A 12 kV pole fuse sits on one porcelain post, clamped at its waist. Design the arm that carries this clamp from the crossarm.

- **Clamp:** the arm joins its rear half for good. That half is 3 mm mild steel, 37 mm in outside radius and 30 mm high.
- **Crossarm:** a level flat bar, 40 mm wide, lies on top of the arm with its end towards the post. Its two M12 bolts stand 20 and 60 mm from that end, with 24 mm washers underneath.
- **Attitude:** the post tips forward 20° from plumb.
- **Position:** the first bolt's axis meets the bar's underside 71 mm behind the post's axis and 2 mm above the clamp's mid-height, measured square to and along the post.
- **Loads:** 7 kg of fuse; 200 N upwards and backwards, passing 185 mm from the first bolt; or 150 N sideways, 198 mm above the clamp's mid-height.
- **Life:** 25 years of rain and ice without repainting.
- **Quantity:** 20,000 a year.

The arm has to turn a level bar into a post that tips 20°, so I use a flat strip with one 20° bend. It is 40 mm wide like the bar, and slopes down towards the post, clear of the bar's end.

The push up and back governs. At the first bolt hole, 200 N × 185 mm = 37 N·m acts on (40 − 13.5) × 6² / 6 = 159 mm³, or 233 MPa. That is about two thirds of the yield of S355 at 6 mm. The sideways pull twists the strip with 150 × 0.198 = 30 N·m, about 70 MPa in shear.

The strip is blanked and bent at 9 mm inside radius, one and a half thicknesses. The first hole's centre lies 12 mm from the bend, so a 24 mm washer just sits flat. Its edge is only 5 mm from the bend and would be pulled out of round, so it is drilled after bending. Two bolts stop the arm from swivelling.

The front end is cut to a 37 mm radius and welded to the clamp half. Both are then hot-dip galvanised together, which covers the weld.

The model, in FreeCAD:

```python
"""Mounting tail. The origin lies on the post's axis, 4 mm above the clamp's mid-height; X points backwards, Z up along the post."""

from math import cos, radians, sin

import FreeCAD as App
import Part
from FreeCAD import Vector

CORE_D = 68
BAND_T = 3
TAIL_W = 40
TAIL_T = 6
TAIL_MOVES = (23.5, (-20, 9), 72)  # straights and bends (angle, inner radius)
TAIL_HOLE, TAIL_HOLE_AT, TAIL_PITCH = 13.5, 20, 40  # bar end 40: the crossarm bracket lies on top, held by two M12 bolts


def polar(length, angle):
    return Vector(length * cos(radians(angle)), 0, length * sin(radians(angle)))


TAIL_START = ((CORE_D / 2 + BAND_T) ** 2 - (TAIL_W / 2) ** 2) ** 0.5
root, (bend, inner_r), tip = TAIL_MOVES
outer_r = inner_r + TAIL_T
middle_r = inner_r + TAIL_T / 2
bend_centre = Vector(TAIL_START + root, 0, -middle_r)
tail_end = bend_centre + polar(middle_r, 90 + bend) + polar(tip, bend)

OUTER_BOLT = App.Placement(tail_end, App.Rotation(Vector(0, 1, 0), -bend)) * App.Placement(
    Vector(-TAIL_HOLE_AT, 0, 0), App.Rotation()
)
INNER_BOLT = OUTER_BOLT * App.Placement(Vector(-TAIL_PITCH, 0, 0), App.Rotation())

# side profile, run back to the post's axis so that the clamp's outside trims the root
top = [bend_centre + polar(outer_r, 90 + a) for a in (0, bend / 2, bend)]
bottom = [bend_centre + polar(inner_r, 90 + a) for a in (0, bend / 2, bend)]
top_root = Vector(0, 0, TAIL_T / 2)
bottom_root = Vector(0, 0, -TAIL_T / 2)
top_tip = top[2] + polar(tip, bend)
bottom_tip = bottom[2] + polar(tip, bend)
profile = Part.Wire([
    Part.LineSegment(top_root, top[0]).toShape(),
    Part.Arc(*top).toShape(),
    Part.LineSegment(top[2], top_tip).toShape(),
    Part.LineSegment(top_tip, bottom_tip).toShape(),
    Part.LineSegment(bottom_tip, bottom[2]).toShape(),
    Part.Arc(*reversed(bottom)).toShape(),
    Part.LineSegment(bottom[0], bottom_root).toShape(),
    Part.LineSegment(bottom_root, top_root).toShape(),
])
part = Part.Face(profile).extrude(Vector(0, TAIL_W, 0))
part.translate(Vector(0, -TAIL_W / 2, 0))

part = part.cut(Part.makeCylinder(CORE_D / 2 + BAND_T, 2 * TAIL_T, Vector(0, 0, -TAIL_T)))
for bolt in (OUTER_BOLT, INNER_BOLT):
    hole = Part.makeCylinder(TAIL_HOLE / 2, 2 * TAIL_T, Vector(0, 0, -TAIL_T))
    part = part.cut(hole.transformed(bolt.toMatrix()))

result = part.removeSplitter()
Part.show(result)
```
